This wheel turns a toy aircraft's rotor. The motor's 28,800 rpm must come down to about 4,900.

Heights start at the top face of the rotor's upper bush, 4 mm outside and 2 mm bore, on which the wheel rests when the rotor stands still; in flight it lifts by 0.25 mm. The steel shaft is 1.96 mm, with a knurl 2.09 mm across from 0.5 to 3.0 mm up and a 2.8 mm shoulder at 3.0. The wheel goes on from below.

The nylon pinion, 11.08 mm away, has 8 teeth of module 0.4, 20° pressure angle, shift +0.45 and 4.2 mm outside diameter, from 0.4 to 4.1 mm up. All this sits in a dish of 10.4 mm radius whose floor is at 0.1, with a 7 mm hole round the shaft.

Peak torque is 6.3 mN m, without grease. Yearly need: 400,000.

28,800 over 4,900 is 5.88, and 47 teeth against 8 give 5.875. The centre distance then calls for a profile shift of −0.3, and the wheel comes out at 19.4 mm, 0.7 mm clear of the dish all round.

I mould it in acetal, which runs dry against nylon and keeps its size in damp air. Teeth and bore lie in one half of the mould, so they run true.

The hub is 4.2 mm across and 3 mm high, and seats against the shaft's shoulder. Its 1.99 mm bore is 0.1 under the knurl. The tooth face is 1.8 mm and starts 0.6 mm up, above the dish's floor. Inside the rim is a 0.9 mm web with four 3.2 mm holes.

A gate scar on the hub's lower face would rub on the bush. So the gate sits in a pocket 0.5 mm deep and 2.6 mm across, and is drilled out. The ring round the pocket stays clean.

CAD program (FreeCAD, mm):

```python
"""Gear."""

import math

import FreeCAD as App
import Part
from FreeCAD import Vector

DISH_FLOOR = 56.2
MODULE = 0.4
GEAR_TEETH = 47
GEAR_SHIFT = -0.3
BACKLASH = 0.08
GEAR_D, GEAR_TOP, GEAR_FACE, GEAR_WEB, GEAR_HOLES, GEAR_HOLE_D, GEAR_HOLE_R = 19.4, 58.6, 1.8, 0.9, 4, 3.2, 5.2
GEAR_HUB = 3
GEAR_BORE = 1.99
GATE_POCKET, GATE_SUNK = 2.6, 0.5  # the gear is gated in a pocket of its hub, clear of the ring that lies on the bush


def boss(d, root, tip, draft):
    """A drafted boss, pin or hole along z, d across at its tip."""
    radii = (d / 2 + abs(tip - root) * math.tan(math.radians(draft)), d / 2)
    return Part.makeCone(*(radii if tip > root else radii[::-1]), abs(tip - root), Vector(0, 0, min(root, tip)))


def toothed(teeth, shift, outside):
    """The outline of an involute spur wheel, a tooth on +x."""
    pressure, pitch = math.radians(20), MODULE * teeth / 2
    base, root = pitch * math.cos(pressure), pitch - MODULE * (1.25 - shift)

    def half(r):
        roll = math.acos(min(base / r, 1))
        return (math.pi / 2 + 2 * shift * math.tan(pressure) - BACKLASH / 2 / MODULE) / teeth + math.tan(pressure) - pressure - math.tan(roll) + roll

    def at(r, turn):
        return Vector(r * math.cos(turn), r * math.sin(turn), 0)

    start, tip, edges = max(base, root), outside / 2, []
    flank = (start, (start + tip) / 2, tip)
    for k in range(teeth):
        mid, step = 2 * math.pi * k / teeth, 2 * math.pi / teeth
        if root < start:
            edges.append(Part.makeLine(at(root, mid - half(start)), at(start, mid - half(start))))
        edges.append(Part.Arc(*(at(r, mid - half(r)) for r in flank)).toShape())
        edges.append(Part.makeLine(at(tip, mid - half(tip)), at(tip, mid + half(tip))))
        edges.append(Part.Arc(*(at(r, mid + half(r)) for r in reversed(flank))).toShape())
        if root < start:
            edges.append(Part.makeLine(at(start, mid + half(start)), at(root, mid + half(start))))
        edges.append(Part.makeLine(at(root, mid + half(start)), at(root, mid + step - half(start))))
    return Part.Face(Part.Wire(edges))


top, hub_d = GEAR_TOP - DISH_FLOOR, 4.2
outline = toothed(GEAR_TEETH, GEAR_SHIFT, GEAR_D).translated(Vector(0, 0, top - GEAR_FACE))
gear = outline.extrude(Vector(0, 0, GEAR_FACE))
gear = gear.cut(boss(GEAR_D - 4, 0, top - GEAR_WEB, 3))
gear = gear.fuse(Part.makeCylinder(hub_d / 2, GEAR_HUB)).removeSplitter()
for k in range(GEAR_HOLES):
    turn = 2 * math.pi * k / GEAR_HOLES
    centre = Vector(GEAR_HOLE_R * math.cos(turn), GEAR_HOLE_R * math.sin(turn), 0)
    gear = gear.cut(Part.makeCylinder(GEAR_HOLE_D / 2, top, centre))
gear = gear.cut(Part.makeCylinder(GEAR_BORE / 2, GEAR_HUB))
gear = gear.cut(boss(GATE_POCKET, 0, GATE_SUNK, 3))
gear = gear.cut(boss(GEAR_BORE, GEAR_HUB, GEAR_HUB - 0.3, 30))

result = gear
Part.show(result)
```
